- Outer wall of a load-wheel housing on a pallet truck. It holds the outer end of the wheel's fixed axle and takes knocks from racking.
- Datum: wheel axis at x = 0, 171.5 mm above the floor; x runs rearward, z up from the floor.
- Axle: 45 mm neck. Its 90 mm cap lies on the outer face, held by three M8 screws on a 68 mm circle, one of them pointing rearward.
- The axle's inner end sits in the truck's leg and must be in line.
- Wheel: 343 mm diameter.
- A bent cover is welded inside the edge along (250, 325), (60, 415), (−275, 415), (−275, 66), with outer radii of 70 and 115 mm at the middle two corners.
- A step is welded on at x = 250, from z = 66 to 205.
- Load: about 11 kN upward from the axle.
- Keep toes from the tyre, but stay 35 mm off the floor.
- 400 a year, the same piece for left and right.

The plate has to hold an axle and survive scraping, so I cut it from 12.7 mm S355 by laser. The axle presses on 45 × 11.5 mm of bore once the lead-ins are taken off: 11 kN gives about 21 MPa. The thickness is there for the knocks, and it gives the three M8 screws a full thread without nuts.

The top and front follow the cover's line, so the two weld edge to edge. Underneath, the edge dips from 66 mm at the ends to 40 mm below the wheel. That hides more of the tyre from toes where it meets the floor, and the sloping ends ride over small debris.

The axle bore is cut after welding, in line with the leg, because welding would pull a finished bore out of line. The outline has no hand and the screw pattern is symmetrical about the horizontal, so one plate serves both sides.

The part in CadQuery (millimetres):

```python
"""Shroud side."""

import cadquery as cq

T13 = 12.7
CLEARANCE = 66
NOSE_X = -275
COLUMN_X = 250
SHROUD_Z, SHROUD_BREAK, SHROUD_TAIL, NOSE_R, BREAK_R = 415, 60, 325, 115, 70
WHEEL_D = 343
AXLE_Z = WHEEL_D / 2
AXLE_NECK = 45
LEAD_IN = 0.6


def outline_plate(corners, thickness):
    """A plate in side view, even about y = 0, through corners (x, z) or (x, z, radius)."""
    plate = cq.Workplane("XZ").polyline([c[:2] for c in corners]).close().extrude(thickness / 2, both=True)
    for x, z, radius in [c for c in corners if len(c) > 2]:
        plate = plate.edges(cq.selectors.NearestToPointSelector((x, 0, z))).fillet(radius)
    return plate


def shroud_line():
    return [(COLUMN_X, SHROUD_TAIL), (SHROUD_BREAK, SHROUD_Z, BREAK_R), (NOSE_X, SHROUD_Z, NOSE_R), (NOSE_X, CLEARANCE)]


part = outline_plate(
    [
        *shroud_line(),
        (-WHEEL_D / 3, CLEARANCE - 26, 40),
        (WHEEL_D / 3, CLEARANCE - 26, 40),
        (COLUMN_X, CLEARANCE),
    ],
    T13,
)
centre = cq.Workplane("XZ", origin=(0, -T13 / 2, AXLE_Z))

# axle bore, with a lead-in at both ends
part = part.copyWorkplane(centre).hole(AXLE_NECK)
part = part.edges(cq.selectors.RadiusNthSelector(0)).chamfer(LEAD_IN)

# axle screw holes
part = part.copyWorkplane(centre).polarArray(68 / 2, 0, 360, 3).hole(8)

result = part
```
